- 4,000 a year, for a small tracked robot.
- Job: join a two-disc track sprocket to a gearmotor shaft and hold it in line with the other wheels. Nothing else supports the sprocket.
- Datum: the motor's mounting face, distances outward along the shaft.
- Motor: a 12 mm boss ends at 6 mm. The 6 mm shaft ends at 21.5 mm; its last 12 mm have a flat, 5.5 mm over it.
- A fixed side plate fills 0 to 2.5 mm around the boss.
- Inner disc: 2 mm thick, from 17.5 to 19.5 mm. Its bore may take any shape within 19 mm.
- Outer disc: inner face at 36.5 mm, with a 5.5 mm hole on the axis.
- Three posts between the discs leave a free circle of 19 mm.
- Torque 0.5 N m rated, 1.7 N m peak, both ways; track pull up to 74 N.
- It must come off with hand tools.

The sprocket's position should come from the part itself, not from a gauge at assembly. I make the bore 14.5 mm deep, so that its floor stops on the shaft's end. The coupling then starts 1 mm clear of the boss and ends at 36.5 mm, where the outer disc seats. That makes it 29.5 mm long.

It is turned from 14 mm bright 6061-T6 bar, whose skin stays as the outside. The wall round the 6 mm bore is 4 mm, enough to sink two M3 set screws 4 mm long. They sit at right angles, one on the shaft's flat, 5.5 mm from the motor end, in the open gap before the inner disc.

From 10 mm on, two milled flats 12 mm apart drive the inner disc. At 1.7 N m each flat pushes with about 1,700/(2 x 3.6) = 236 N. An M5 thread in the outer end clamps the other disc; its drill runs through into the bore. The set screws' hold at peak torque needs a test.

CAD program (CadQuery, mm):

```python
"""Coupling. z = 0 is its motor end, 7 mm out from the motor's mounting face; z points outward. Set screws along +x (on the shaft's flat) and +y; two flats drive the inner disc."""

import cadquery as cq

M3 = (3, 0.5)
M5 = (5, 0.8)
EDGE = 0.3                                  # chamfer on turned ends and lead-ins
TRACK_Y = 130                               # middle of a track, from the middle of the robot
BOSS_L = 6
SHAFT_D = 6
SHAFT_L = 15.5
WEB_Y = 102                                 # the motor's mounting face, from the middle of the robot
POST_L = 17
COUPLING_D = 14
COUPLING_AF = 12
COUPLING_GAP = 1
COUPLING_Y = WEB_Y + BOSS_L + COUPLING_GAP
COUPLING_L = TRACK_Y + POST_L / 2 - COUPLING_Y
COUPLING_ROUND, SET_SCREW_AT, CENTRE_THREAD = 10, 5.5, 10
BORE_L = SHAFT_L - COUPLING_GAP             # the bore's floor stops on the shaft's end, with the teeth in line with the wheels


def core_d(thread):
    return round(thread[0] - thread[1], 2)


flat_at = (COUPLING_AF + COUPLING_D) / 2
coupling = (
    cq.Workplane("XY")
    .circle(COUPLING_D / 2)
    .extrude(COUPLING_L)
    .faces("<Z")
    .workplane()
    .hole(SHAFT_D, BORE_L)
    .faces("<Z or >Z")
    .edges()
    .chamfer(EDGE)
)
flats = (
    cq.Workplane("XY", origin=(0, 0, COUPLING_ROUND))
    .pushPoints([(flat_at, 0), (-flat_at, 0)])
    .rect(COUPLING_D, COUPLING_D)
    .extrude(COUPLING_L)
)
coupling = (
    coupling.cut(flats)
    .faces(">Z")
    .workplane(origin=(0, 0, COUPLING_L))
    .cboreHole(core_d(M5), M5[0], CENTRE_THREAD)
)
set_screw_x = cq.Workplane("YZ", origin=(0, 0, SET_SCREW_AT)).circle(M3[0] / 2).extrude(COUPLING_D)
set_screw_y = cq.Workplane("XZ", origin=(0, 0, SET_SCREW_AT)).circle(M3[0] / 2).extrude(-COUPLING_D)

result = coupling.cut(set_screw_x).cut(set_screw_y)
```
